- Plugs an unused cable port on a boat and is taken out when an instrument is added.
- Datum: the face under its head. Ports are M10 x 1.5, of two kinds.
- Kind one is a 10.2 mm clear hole in a plastic lid, in a hexagonal recess 16.3 mm across flats and 0.8 deep that must stop the plug turning. Lid, washer and nut together take 10.7 mm.
- Kind two is a tapped metal fitting, 15 mm deep, counterbored 10.2 for its first 2.2 mm.
- Both have an O-ring of 10 x 1.5 mm in a seat 13.8 mm wide and 1.15 deep.
- Splashes and brief dips in salt water; no other load.
- 2,400 a year.

One plug has to suit both ports, so the tighter limit of each sets a size. The stem is 14 long: 3.3 beyond the nut in the lid, and 1 short of the bottom in the tapped fitting.

The head is 16 across flats, so the lid's recess holds it while the nut is tightened. At the flats it still overlaps the O-ring seat by 1.1. The head closes down on the face, so the ring is squeezed from 1.5 to 1.15, or 23%, however hard the plug is turned.

Under the head is a plain neck of 10, 1.5 long, which centres the ring. An undercut follows, where the thread runs out. The head is 8 high for a spanner, with its corners turned down to 18, and has a 6 mm pocket in its top.

It is turned in aluminium and anodised for salt water.

The model, in CadQuery:

```python
"""Blank."""

import math

import cadquery as cq

PORT_STEM = 14
M10_AF = 16
HEAD_ROUND = 1.12
BLANK_H = 8
BLANK_POCKET = (6, 2)


def fitting_profile(d, flats, height, stem, relief=2.4):
    """The outside of a hexagon-headed fitting, from the thread's tip to the top of the head."""
    r, corner = d / 2, round(HEAD_ROUND * flats / 2, 1)
    return [(r - 1.1, -stem), (r, 1.1 - stem), (r, -1.5 - relief), (r - 1, -1.5 - relief), (r - 1, -1.5), (r, -1.5), (r, 0),
            (corner, 0), (corner, height - 0.6), (flats / 2 - 0.1, height)]


def fitting(d, flats, height, bore, stem=PORT_STEM):
    """bore: the inside, from the top down."""
    hexagon = (
        cq.Workplane("XY")
        .workplane(offset=-stem)
        .polygon(6, flats / math.cos(math.pi / 6))
        .extrude(stem + height)
    )
    return (
        cq.Workplane("XZ")
        .polyline(fitting_profile(d, flats, height, stem) + bore)
        .close()
        .revolve(360, (0, 0, 0), (0, 1, 0))
        .intersect(hexagon)
    )


d, floor = BLANK_POCKET

result = fitting(10, M10_AF, BLANK_H, [(d / 2, BLANK_H), (d / 2, floor), (0, floor), (0, -PORT_STEM)])
```
